In a small drill press the belt pulley stays at one height while the spindle slides through it. This part joins the two. Datum: underside of the lower bearing, z = 0, upward.

- Runs in two ball bearings, bore 17 mm, 7 mm wide, stacked from z 0 to 14.
- Above them it carries a pulley with a 16 mm bore, which rests on the upper inner ring.
- Spindle end: 7.7 mm across with two flats 5.9 mm apart. At rest the end is at z 48 and the flats are full from z 0.5, running out by z −2. It slides down 30 mm, and on return overshoots by 2.2 mm.
- A 12 mm clip on the spindle then reaches z −1.1, the quill's top z −1.8.
- Torque 0.43 N m, belt pull 36 N, up to 8,600 rpm.
- 8,000 a year.

The hole has to drive two flats and let them slide, so I broach it right through: 6 mm between the driving faces, 8 mm the other way. The flats have 0.1 mm of play. At full stroke the spindle's end is at z = 18, and about 14 mm of flats still drives. Shared between two edges 5 mm apart, 0.43 N m is under 90 N on each.

The lower end needs room. On overshoot the flats' run-out rises to z = 2.7 and the 12 mm clip to −1.1. A counterbore 13 mm wide, reaching z = 3, clears both. The flange under the bearing is 1.5 mm thick, which leaves 0.3 mm to the quill.

Outside, the 17 mm journal is a light press in the bearings. Above it the sleeve steps down to 16.04 mm, so the bearings pass freely and the pulley is pressed on 0.04 mm tight. Free-cutting steel turns and broaches cleanly, and 3 mm of wall remains at the hole's corners.

CAD program (CadQuery, mm):

```python
"""Drive sleeve."""

import cadquery as cq

B6903 = (17, 30, 7, 21.2)
SLEEVE_D = B6903[0] + 0.005
SEAT_Z = 77
SLEEVE_L = 24
FLANGE_D = 20.5
PULLEY_BORE = 16
RING_Z = SEAT_Z + 2 * B6903[2]


def turned(outline):
    """A solid of revolution about z from (diameter, z) corners."""
    points = [(0, outline[0][1]), *[(d / 2, z) for d, z in outline if d], (0, outline[-1][1])]
    return cq.Workplane("XZ").polyline(points).close().revolve(360, (0, 0, 0), (0, 1, 0))


SLEEVE = [(FLANGE_D, -1.5), (FLANGE_D, 0), (SLEEVE_D, 0), (SLEEVE_D, RING_Z - SEAT_Z - 1), (PULLEY_BORE + 0.04, RING_Z - SEAT_Z - 0.2),
          (PULLEY_BORE + 0.04, SLEEVE_L - 1), (PULLEY_BORE - 0.5, SLEEVE_L)]
DRIVE_HOLE, SLEEVE_RELIEF_D, SLEEVE_RELIEF = (8, 6), 13, 4.5

sleeve = (
    turned(SLEEVE)
    .faces("<Z").workplane()
    .cboreHole(2 * 3.1, SLEEVE_RELIEF_D, SLEEVE_RELIEF)
    .cut(cq.Workplane("XY").box(*DRIVE_HOLE, 2 * SLEEVE_L + 1))
)

result = sleeve
```
